A non-return flap for a water-jet nozzle on a pool robot. Datum: the hinge axis, horizontal, with the jet leaving forward; mm.

- The nozzle's cheeks are 36 apart and 2 thick, with 2.3 holes in line on the axis.
- Hinge pins: two, 2 dia x 10, flush with the cheeks' outer faces, grooved over their inner half to grip the flap.
- Seat: a plane passing 1 behind the axis, its lower edge 7° forward of upright. The duct is about 34 wide x 24 high, its top 0.3 above the axis. The seat ends 3 below the axis, so it borders the duct only below and at the sides; above that the nozzle is cut back to 2.9 behind the axis, to make room for the hinge.
- Nozzle floor: 24.7 below the axis.
- The nozzle roof's edge lies 2.95 behind and 3.4 above the axis, and can serve as a stop.
- Opens to 70° under a 1 litre/s jet; must open easily.
- Shut, it holds 0.1 bar of suction from behind.
- Chlorinated water; 60,000 a year.

The jet has little force to spare, so the flap should weigh almost nothing in water. ABS is only about 4 per cent denser than water, and it moulds to shape with the hinge included.

The plate is 35 mm wide, 0.5 mm clear of each cheek, and ends about 0.3 mm above the nozzle floor. At 2 mm thick, suction across the 34 mm duct bends it with 0.75 x 0.01 x 34² / 2² = 2.2 MPa, which is negligible. The shut flap isn't tight, though: along the duct's top only the barrel closes it, 2.9 - 2.5 = 0.4 mm clear of the nozzle. At 0.1 bar water enters this slot of 34 x 0.4 = 14 mm² at 4.5 m/s, about 0.6 x 14 x 4.5 = 38 ml/s, or 4 per cent of the jet's flow.

A 5 mm barrel along the top takes the pins in two 8 mm deep holes, formed by slides. The pins stay tight in the flap and turn in the cheeks.

A heel rises above the barrel. When the flap reaches 70° the heel has swung back onto the edge of the nozzle's roof and stops it there. Two short horns stand on the front.

CAD program (OpenSCAD, mm):

```openscad
// Outlet flap. Hangs from its hinge on the Y axis, its face toward +X. Drawn upright; shut on its seat it leans by NOZZLE_LEAN, lower edge forward.

$fn = 96;

NOZZLE_W = 40;
NOZZLE_LOW_Z = 134;
NOZZLE_LEAN = 7;
NOZZLE_WALL = 2;
FLAP_Z = 160.7;
FLAP_PIN_D = 2;
FLAP_PIN_L = 10;
FLAP_BARREL = 5;
FLAP_T = 2;
HORN_Y = 10;
FLAP_OPEN = 70;
FLAP_HEEL = [-2.95, 3.4];  // where the heel of an open flap meets the nozzle, from its hinge
SIGNS = [1, -1];

function polar(r, degrees) = r * [cos(degrees), sin(degrees)];

HEEL_TIP = polar(norm(FLAP_HEEL), atan2(FLAP_HEEL[1], FLAP_HEEL[0]) - FLAP_OPEN - NOZZLE_LEAN);

w = NOZZLE_W - 2 * NOZZLE_WALL - 1;
drop = (FLAP_Z - NOZZLE_LOW_Z - NOZZLE_WALL - 0.4) / cos(NOZZLE_LEAN);

// A plate with its two lower corners rounded.
module plate(r) {
    rotate([90, 0, 90])
        linear_extrude(FLAP_T, center = true)
            hull() {
                translate([-w / 2, r - drop]) square([w, drop - r]);
                for (s = SIGNS) translate([s * (w / 2 - r), r - drop]) circle(r);
            }
}

// A profile of (x, z) corners, width wide about Y = 0.
module across(profile, width) {
    rotate([90, 0, 0])
        linear_extrude(width, center = true)
            polygon(profile);
}

// A rounded oblong that narrows by the draft angle as it rises.
module drafted_oblong(length, width, r, h, draft) {
    hull()
        for (a = SIGNS, b = SIGNS)
            translate([a * (length / 2 - r), b * (width / 2 - r), 0])
                cylinder(h = h, r1 = r, r2 = r - h * tan(draft));
}

difference() {
    union() {
        plate(1.5);
        rotate([90, 0, 0]) cylinder(h = w, d = FLAP_BARREL, center = true);
        across([[0, 2.3], [2, 0.5], HEEL_TIP + [0.7, -0.8], HEEL_TIP], w);
        for (s = SIGNS)
            translate([0, s * HORN_Y, 0.6])
                rotate([0, 90, 0])
                    drafted_oblong(2.6, 4.4, 0.8, 7.5, 2);
    }
    for (s = SIGNS)
        translate([0, s * (NOZZLE_W / 2 - FLAP_PIN_L - 0.5), 0])
            rotate([-90 * s, 0, 0])
                cylinder(h = w, d = FLAP_PIN_D);
}
```
